In the trunk hinge of a walking robot, this part takes the gear's output to the front frame, at 35 N m lasting and 44 peak. From the output hub's end face (z = 0, outward positive), six M5 screws come out on a 19 mm circle and reach 7.5 mm, two 3 mm dowels stand 4.7 mm proud on a 21.5 mm circle, and an 11 mm shaft end projects 2.5 mm in the middle; the hub's 30 mm bearing ends flush with it, as do the bearing's fixed outer ring and its fixed carrier, 52 mm across, which runs back to z = -19.5 with an O-ring that stands out to 53.4 mm. The front frame's flat lies 30 mm from the axis, centred at z = -3.5, with four M3 screws (28 × 16 mm) and two dowels; grit must stay out, and the yearly need is two.

Everything behind the hub's face that stands still has to be covered by something that turns, which gives a cup. I turn it from 7075-T6 with a 53 mm bore, 0.5 mm clear of the carrier all round and tight on the O-ring, and mill the pad for the front frame.

The floor carries the torque. A 34 mm boss seats on hub and inner bearing ring; round it the floor is relieved by 0.5 mm, so that it doesn't rub on the fixed ring and carrier. The relief's edges are rounded, because the floor also bends there. It is 7.5 mm thick, 8 at the boss, and tapped right through for the M5 screws.

The shaft end centres the sleeve in an 11 mm bore, so the dowels run in radial slots and only drive. Alone they would bear 44 / 0.0215 = 2050 N each, or 145 MPa on 3 × 4.7 mm.

CAD program (build123d, mm):

```python
"""Torso driven sleeve. z points outward along the axis, as in the brief, but the output hub's end face lies at z = 102 here; the pad faces +x."""

import math
from dataclasses import dataclass
from build123d import *

PITCH = {2: 0.4, 2.5: 0.45, 3: 0.5, 4: 0.7, 5: 0.8}  # ISO metric coarse
LEAD_IN = 0.4
PAD_WIDTH, PAD_PITCH, PAD_SPAN = 34, 16, 28  # a side mount: four M3 screws and two dowels
PAD_SCREWS = [(u * PAD_PITCH / 2, v * PAD_SPAN / 2) for u in (-1, 1) for v in (-1, 1)]
PAD_DOWELS = [(0, v * PAD_SPAN / 2) for v in (-1, 1)]
DOWEL_LENGTH, DOWEL_SEAT, DOWEL_SLIP = 8, 2.99, 3.02  # 3 m6 pins: 0.008 to 0.024 tight in their seats
DOWEL_SLOT = 4
CUTTER_R = 3.2  # inside corners of milled pockets
STACK_FROM = 37
CUP_BORE = 11
BEARING_W, BEARING_RIB, HUB_SHOULDER = 7, 1.5, 1.5
DUST_SEAL_DEPTH = 0.8
SLEEVE_BOSS, SLEEVE_LUGS, PAD_CHAMFER = 0.5, 23, 1.3  # the relief round the boss is as round as it is deep
RING_GROOVE_DEPTH, RING_GROOVE = 1, 1.6
FLUTES, FLUTE_STEP, FLUTE_DEPTH = 15, 18, 0.8


def polar(r, angle):
    return r * math.cos(math.radians(angle)), r * math.sin(math.radians(angle))


def circle_of(r, count, start=0):
    return [polar(r, start + 360 * k / count) for k in range(count)]


@dataclass
class JointSize:
    """One size of the joint module: its motor, strain-wave set and output bearings, and what follows from them."""
    prefix: str
    stack: float
    spline_d: float
    spline_width: float
    spline_screw_count: int
    cup_d: float
    cup_length: float
    cup_boss_d: float
    cup_screw: int
    cup_screw_length: int
    cup_screw_r: float
    cup_dowel_r: float
    bearing_bore: float
    bearing_d: float
    carrier_screw_angles: tuple
    floor: float
    tube_bore: float
    rated: float
    peak: float
    speed: float

    def __post_init__(self):
        # across
        self.housing_d, self.gear_d, self.step_d, self.pilot_d = self.spline_d + 14, self.spline_d + 12, self.spline_d + 0.4, self.spline_d - 12
        self.carrier_bore = round(self.cup_d + 1.6)
        self.carrier_d, self.shoulder_d, self.tube_flange_d = self.carrier_bore + 7, self.bearing_bore + 4, round(self.cup_boss_d + 2)
        self.sleeve_bore, self.sleeve_d, self.seal_root = self.carrier_d + 1, self.carrier_d + 6, self.carrier_d - 2 * DUST_SEAL_DEPTH
        self.housing_pad, self.sleeve_pad = self.housing_d / 2 + 1, self.sleeve_d / 2 + 1
        self.housing_blank, self.sleeve_blank = (round(math.hypot(2 * pad, PAD_WIDTH) + 0.4, 1) for pad in (self.housing_pad, self.sleeve_pad))
        # along
        self.stack_to = STACK_FROM + self.stack
        self.front_bearing, self.spline_from, self.flange_end = self.stack_to + 0.5, self.stack_to + 7.5, self.stack_to + 8
        self.spline_to, self.cup_end = self.spline_from + self.spline_width, self.spline_from + self.cup_length
        self.housing_end, self.carrier_flange = self.spline_to - 2, self.spline_to + 3.5
        self.wave_screw_z, self.wave_hub_end = self.spline_to + 2.8, self.spline_to + 6
        self.bearings = [self.cup_end + HUB_SHOULDER + k * (BEARING_W + BEARING_RIB) for k in range(2)]
        self.carrier_end = self.bearings[1] + BEARING_W
        self.sleeve_floor, self.tube_end = self.carrier_end + SLEEVE_BOSS, self.carrier_end + 2.5
        self.sleeve_end = self.sleeve_floor + self.floor
        self.sleeve_mount, self.lug_from = self.sleeve_end - SLEEVE_LUGS / 2, self.sleeve_end - SLEEVE_LUGS
        self.sleeve_from, self.seal_z = self.lug_from - 4, self.lug_from - 1.5
        self.ring_grooves = [self.sleeve_mount + u * PAD_PITCH / 4 for u in (-1, 1)]
        self.tube_flange = self.sleeve_end - 0.5 - self.cup_screw_length
        # round about
        self.carrier_screws = [polar(self.spline_d / 2 + 3.25, v * angle) for v in (1, -1) for angle in self.carrier_screw_angles]
        self.spline_screws = circle_of(self.spline_d / 2 - 3, self.spline_screw_count, 20)
        self.cup_screws, self.cup_dowels = circle_of(self.cup_screw_r, 6, 30), circle_of(self.cup_dowel_r, 2)

    def name(self, piece):
        return f"{self.prefix} {piece}".strip().capitalize()


LEG = JointSize("", stack=8, spline_d=50, spline_width=6, spline_screw_count=6, cup_d=36.4, cup_length=23, cup_boss_d=23, cup_screw=4, cup_screw_length=25, cup_screw_r=8.5, cup_dowel_r=9.25,
                bearing_bore=25, bearing_d=37, carrier_screw_angles=(54, 126), floor=4.5, tube_bore=8, rated=11, peak=28, speed=216)
TORSO = JointSize("Torso", stack=14, spline_d=60, spline_width=6.5, spline_screw_count=12, cup_d=43.4, cup_length=26.5, cup_boss_d=27.2, cup_screw=5, cup_screw_length=30, cup_screw_r=9.5, cup_dowel_r=10.75,
                  bearing_bore=30, bearing_d=42, carrier_screw_angles=(54, 90, 126), floor=7.5, tube_bore=0, rated=35, peak=44, speed=210)
ARM_SLEEVE_SCREWS = [(-12, -12), (-12, 12)]
DOWN = (Align.CENTER, Align.CENTER, Align.MAX)
SIDEWAYS = Plane((0, 0, 0), x_dir=(1, 0, 0), z_dir=(0, -1, 0))  # sketches in x and z


def facing(at, out, x_dir=None):
    """A place whose z points out of the face that it lies on."""
    return Location(Plane(at, x_dir=x_dir, z_dir=out))


def on_top(points, z):
    return [Pos(x, y, z) for x, y in points]


def on_pad(points, r, z, out=1):
    """Places on a side mount, r from the module's axis."""
    return [facing((r, v, z + u), (out, 0, 0)) for u, v in points]


def half_section(steps):
    """The section of a turned piece from (diameter, z) corners; a third number chamfers that corner."""
    corners = []
    for before, (d, z, *size), after in zip(steps[-1:] + steps[:-1], steps, steps[1:] + steps[:1]):
        here = Vector(d / 2, z)
        corners += [here + (Vector(n[0] / 2, n[1]) - here).normalized() * size[0] for n in (before, after)] if size else [here]
    return Plane.XZ * Face(Wire.make_polygon(corners))


def turned(steps, mode=Mode.ADD):
    revolve(half_section(steps), Axis.Z, mode=mode)


def disc(d, z0, z1, bore=0.0, mode=Mode.ADD):
    turned([(bore, z0), (d, z0), (d, z1), (bore, z1)], mode)


def both(half):
    return -half, half


def holes(places, d, depth):
    with Locations(*places):
        Cylinder(d / 2, depth, align=DOWN, mode=Mode.SUBTRACT)


def tapped(places, d, depth):
    """Blind threads, with the tap drill running on under them."""
    holes(places, d, depth)
    holes(places, d - PITCH[d], depth + 1.6 * PITCH[d])


def rounded(points, radius):
    """A flat outline with rounded corners; a third number is that corner's own radius."""
    face = Face(Wire.make_polygon([Vector(x, y) for x, y, *_ in points]))
    for x, y, *own in points:
        if r := own[0] if own else radius:
            face = face.fillet_2d(r, [v for v in face.vertices() if abs(v.X - x) + abs(v.Y - y) < 1e-6])
    return face


def slab(face, z0, z1, mode=Mode.ADD, plane=Plane.XY):
    extrude(plane.offset(z0) * face, z1 - z0, dir=plane.z_dir, mode=mode)


def side_mount(r, z, thread):
    """Four M3 threads and two dowel seats in a module's pad."""
    tapped(on_pad(PAD_SCREWS, r, z), 3, thread)
    holes(on_pad(PAD_DOWELS, r, z), DOWEL_SEAT, DOWEL_LENGTH / 2)


def dowel_slots(places, depth):
    """Slots along their places' x."""
    for place in places:
        with BuildSketch(Plane(place)) as slot:
            SlotOverall(DOWEL_SLOT, DOWEL_SLIP)
        extrude(slot.sketch, -depth, mode=Mode.SUBTRACT)


def sleeve_section(s):
    return [(s.sleeve_bore, s.sleeve_from, LEAD_IN), (s.sleeve_d - 0.4, s.sleeve_from, LEAD_IN), (s.sleeve_d - 0.4, s.lug_from), (s.sleeve_blank, s.lug_from), (s.sleeve_blank, s.sleeve_end),
            (CUP_BORE, s.sleeve_end, LEAD_IN), (CUP_BORE, s.carrier_end), (s.sleeve_bore, s.carrier_end)]


def with_pad(d, pad):
    """A module's round outline with its side mount."""
    with BuildSketch() as outline:
        Circle(d / 2)
        with Locations((pad / 2, 0)):
            Rectangle(pad, PAD_WIDTH)
        fillet([v for v in outline.vertices() if abs(abs(v.Y) - PAD_WIDTH / 2) < 1e-6 and v.X < pad - 1], CUTTER_R)
    return outline.sketch


s = TORSO

with BuildPart(mode=Mode.PRIVATE) as relief:
    disc(s.sleeve_bore, s.carrier_end - 1, s.sleeve_floor, s.shoulder_d)
    fillet(relief.faces().sort_by(Axis.Z)[-1].edges(), SLEEVE_BOSS)
with BuildPart() as sleeve:
    turned(sleeve_section(s))
    for z in s.ring_grooves:
        disc(s.sleeve_blank + 1, z - RING_GROOVE / 2, z + RING_GROOVE / 2, s.sleeve_d - 2 * RING_GROOVE_DEPTH, Mode.SUBTRACT)
    add(relief.part, mode=Mode.SUBTRACT)
    with BuildSketch(Plane.XY.offset(s.lug_from)):
        Circle(s.sleeve_blank)
        add(with_pad(s.sleeve_d, s.sleeve_pad), mode=Mode.SUBTRACT)
        with PolarLocations(s.sleeve_d / 2 - FLUTE_DEPTH + CUTTER_R, FLUTES, 180 - FLUTE_STEP * (FLUTES - 1) / 2, FLUTE_STEP * FLUTES):
            Circle(CUTTER_R)
    extrude(amount=SLEEVE_LUGS, mode=Mode.SUBTRACT)
    edge = [(s.sleeve_pad - PAD_CHAMFER, s.sleeve_end), (s.sleeve_pad, s.sleeve_end - PAD_CHAMFER), (s.sleeve_pad, s.sleeve_end)]  # a bevel that only the leg's sleeves need, to clear a fillet on their neighbour; the front frame's flat has none
    slab(rounded(edge, 0), *both(PAD_WIDTH / 2), Mode.SUBTRACT, SIDEWAYS)
    holes(on_top(s.cup_screws, s.sleeve_end), s.cup_screw, s.floor + SLEEVE_BOSS)
    dowel_slots(on_top(s.cup_dowels, s.sleeve_end), s.floor + SLEEVE_BOSS)
    if s is LEG:
        holes(on_top(ARM_SLEEVE_SCREWS, s.sleeve_end), 2.5, s.floor)
    side_mount(s.sleeve_pad, s.sleeve_mount, 5.3)

result = sleeve.part
```
